A drone's leg swings on a 20 mm axle and is driven by a nut with 8 mm pins. You design one of the two side plates that clamp the leg's socket and carry the lever to the nut. Two a year.

Axle at the origin, leg hanging toward −y. The socket halves end at y = −90 and are 60 mm wide there, x = −22 to 38; from y = −66 up they widen, and between y = −56 and 8 they reach x = 52. They have 4.5 mm through holes at x = −12.5 and 28.5 for both y = −28 and −80, and one at (8, −54). The plate on the far side takes M4 screws with flush heads; together the plates draw the halves shut.

The nut's pin lies on a line 35° above +x and moves between 45 and 49.7 mm from the axle. In a hard landing it presses on this plate with 3.5 kN, square to that line, toward the lower side. A fixed wall is 6.3 mm from the socket's face; round the axle the flange of a bush, 38 mm across, stands 1 mm proud of it. Outdoors.

Screws arriving from the far side need a nut or a thread here. With 6.3 mm to the wall, a 5 mm plate leaves 1.3 mm, too little for any nut, so the five holes are tapped M4 in the plate itself. Round the axle the plate clears the bush's flange by only 0.3 mm, so it can't be made thicker.

The lever ends in an open fork with an 8.3 mm slot, since the pin's distance changes as the leg swings. The lower tine takes the landing, so it is about 14 mm wide at its tip and wider at its root; the upper tip is about 8 mm. Bending stays below 100 MPa even at 3.5 kN, but the round pin presses on the slot's flat side along a 5 mm line. That would dent soft sheet, so I choose 7075-T6.

The plate covers the 60 mm of the socket that hold the leg and the screws, down to its end, so the screws press evenly. The part of the socket beyond x = 38 has no screws and stays bare below the lever. It is laser-cut flat; the axle hole is then reamed to 20 mm, because play there is magnified at the foot. Blue anodising protects it.

The model, in FreeCAD:

```python
"""Tapped cheek."""

import FreeCAD as App
import Part
from FreeCAD import Vector

THICK_T = 5
LEG_SPLAY = 30
LEG_SWING = 50
LEG_OFFSET = 8
SCREW_Z, LEVER_SWING = 45, LEG_SWING / 2  # M6 lead screw above the pivot
TRUNNION_D = 8
SLOT_PLAY = 0.3
AXLE_D = 20
SOCKET_END = -90
SOCKET_HALF = 30
LEG_BOLT = 20.5
SOCKET_BOLT_ZS = (-28, -80)
SOCKET_PIN_Z = -54
Z = Vector(0, 0, 1)


def bore(start, way, d, depth, lead_in=0):
    """A round hole from start along way, with a lead-in at its mouth."""
    hole = Part.makeCylinder(d / 2, depth, start, way)
    if lead_in:
        hole = hole.fuse(Part.makeCone(d / 2 + lead_in, d / 2, lead_in, start, way))
    return hole


LEVER_ANGLE = 90 - LEG_SPLAY - LEVER_SWING  # of the fork, from the socket's x
SOCKET_BOLTS = [*[(LEG_OFFSET + x, z) for x in (-LEG_BOLT, LEG_BOLT) for z in SOCKET_BOLT_ZS], (LEG_OFFSET, SOCKET_PIN_Z)]
SOCKET_BACK = [(-13, 17), (LEG_OFFSET - SOCKET_HALF, 4), (LEG_OFFSET - SOCKET_HALF, SOCKET_END), (LEG_OFFSET + SOCKET_HALF, SOCKET_END)]


def cheek_plate():
    # The lever that takes the landing from the leg to the axle and the trunnion nut
    lever = App.Rotation(Z, LEVER_ANGLE)
    tips = [lever.multVec(Vector(60, n, 0)) for n in (-18, 12)]
    points = [Vector(x, y, 0) for x, y in [*SOCKET_BACK, (LEG_OFFSET + SOCKET_HALF, -10)]] + tips
    plate = Part.Face(Part.makePolygon(points + points[:1])).extrude(Z * THICK_T)
    corners = [e for e in plate.Edges if e.BoundBox.ZLength > THICK_T / 2]
    plate = plate.makeFillet(3, corners)

    # The slot runs out through the lever's tip
    slot_w = TRUNNION_D + SLOT_PLAY
    slot_x = SCREW_Z + 10 - 21 / 2
    slot = Part.makeBox(21, slot_w, THICK_T, Vector(slot_x, -slot_w / 2, 0))
    slot = slot.fuse(Part.makeCylinder(slot_w / 2, THICK_T, Vector(slot_x, 0, 0)))
    slot.rotate(Vector(0, 0, 0), Z, LEVER_ANGLE)
    return plate.cut(slot)


hole_d = 4
sink = 0.0

piece = cheek_plate()
piece = piece.cut(bore(Vector(0, 0, 0), Z, AXLE_D, THICK_T))
for x, y in SOCKET_BOLTS:
    piece = piece.cut(bore(Vector(x, y, THICK_T), Vector(0, 0, -1), hole_d, THICK_T, sink))

result = piece
Part.show(result)
```
